Two push buttons on a rack unit's front need a finger piece each: 8,000 a year. Each works in a 12 mm hole through a 1.21 mm steel wall that has a 0.25 mm film on its outside. Behind it is a tactile switch with a 3.8 mm square head, on the hole's axis. The head's end lies 0.51 mm outward of the wall's inner face, and the switch's round shoulder 2.5 mm inward of it. The switch moves 0.3 mm at 2.6 N and returns by itself. The piece must stay proud of the film when pressed, and must not come out through the front if it works loose.

The switch already guides, stops and returns the button, so the cap only has to grip its head. A square socket 0.05 mm under the head's size presses on and leaves no play.

The body is 11.3 mm across, 0.35 mm clear of the hole all round. Its face stands 0.8 mm above the film, so 0.5 mm remains when pressed, and it is dished 0.2 mm for the finger. A 13.7 mm flange sits 0.5 mm behind the wall and cannot pass the hole. The cap ends 1.7 mm inward of the wall, 0.8 mm short of the switch's shoulder.

It is moulded in flame-retardant PC-ABS. A ring-shaped hollow between the 6.6 mm boss and the 1.2 mm skirt avoids a thick lump that would sink. Outer and hollow walls have 1° of draft, and the edge gate hides behind the wall.

CAD program (CadQuery, mm):

```python
"""Key cap. z = 0 is the inside of the wall. The cap is pressed onto the square head of its switch, which carries and returns it; the flange keeps it captive."""

from math import radians, tan
import cadquery as cq

T = 1.21
FILM = 0.25
KEY_HOLE = 12
KEY_D, KEY_FACE, KEY_DISH, KEY_OUT = KEY_HOLE - 0.7, 10, 0.2, 0.8
KEY_WALL, KEY_FLANGE_GAP, KEY_BOSS, KEY_GRIP = 1.2, 0.5, 6.6, 0.05
POST_L = 8
KEY_SWITCH_H = 7.3
KEY_STEM = 3.8

r, w, boss, draft = KEY_D / 2, KEY_WALL, KEY_BOSS / 2, tan(radians(1))
top, roof, rim = T + FILM + KEY_OUT, T + KEY_SWITCH_H - POST_L, -KEY_FLANGE_GAP - KEY_WALL
lean = (roof - rim) * draft
hollows = [(boss + lean, roof), (r - w - lean, roof)]
section = [
    (0, rim), (boss, rim), *hollows, (r - w, rim), (r + w, rim), (r + w - w * draft, rim + w), (r, rim + w),
    (r - (top - rim - w) * draft, top), (KEY_FACE / 2, top), (KEY_FACE / 2 - KEY_DISH, top - KEY_DISH), (0, top - KEY_DISH),
]


def inner_corner(edge):
    return edge.geomType() == "CIRCLE" and any(
        abs(edge.radius() - x) < 1e-4 and abs(edge.Center().z - z) < 1e-4
        for x, z in hollows + [(r, rim + w)]
    )


cap = (
    cq.Workplane("XZ")
    .polyline(section)
    .close()
    .revolve(360, (0, 0, 0), (0, 1, 0))
    .edges()
    .filter(inner_corner)
    .fillet(w / 4)
)
stem = (
    cq.Workplane("XY", origin=(0, 0, rim))
    .rect(KEY_STEM - KEY_GRIP, KEY_STEM - KEY_GRIP)
    .extrude(roof - rim)
)

result = cap.cut(stem)
```
